The rear ends of a slope mower's two frame rails need tying together. The rails are 60 mm high and their inner faces stand 672 mm apart. Measure sideways from the machine's middle and up from the rails' mid-height.

The member's rear face is flush with the rail ends and carries the sheet-metal rear cover on two M6 screws at ±250 mm, at mid-height. Two winch eyes, 10 mm thick, hang from its underside between 290 and 300 mm each side. Their shackle holes are 62 mm below mid-height. When the mower is hauled up a 45° bank with its tracks locked, the pull is 3.6 kN along the machine, and all of it may come on one eye.

The member is exposed to wet grass and washing. 300 a year.

The pull acts below the member, so it twists as well as bends. A closed section handles both. I use S235 box tube, 40 mm fore and aft, 60 mm high to match the rails, with a 3 mm wall. It is sawn square to 672 mm, so both ends can be welded all round.

One eye with the whole pull gives 3.6 kN × 62 mm = 223 N m of twist, about 18 MPa of shear in the wall. The eye is only some 41 mm from the rail, so bending stays near 130 N m, or 19 MPa.

The rear wall has two 9 mm holes at ±250 mm for M6 rivet nuts, because 3 mm is too thin for a lasting thread. The front wall stays whole.

CAD program (CadQuery, mm):

```python
"""Rear cross tube."""

import cadquery as cq

RIVET_HOLE = {5: 7, 6: 9}
RAIL_H = 60
RAIL_W = 40
RAIL_T = 3
RAIL_OUT = 376
RAIL_IN = RAIL_OUT - RAIL_W
TAIL_LOW_SCREWS = (-250, 250)

width = RAIL_W
holes = TAIL_LOW_SCREWS

bore = (
    cq.Workplane("XZ")
    .rect(width - 2 * RAIL_T, RAIL_H - 2 * RAIL_T)
    .extrude(RAIL_IN, both=True)
    .edges("|Y")
    .fillet(RAIL_T)
)

tube = (
    cq.Workplane("XZ")
    .rect(width, RAIL_H)
    .extrude(RAIL_IN, both=True)
    .edges("|Y")
    .fillet(2 * RAIL_T)
    .cut(bore)
    .copyWorkplane(cq.Workplane("YZ", origin=(width / 2, 0, 0)))
    .pushPoints([(y, 0) for y in holes])
    .circle(RIVET_HOLE[6] / 2)
    .cutBlind(-2 * RAIL_T)
)

result = tube
```
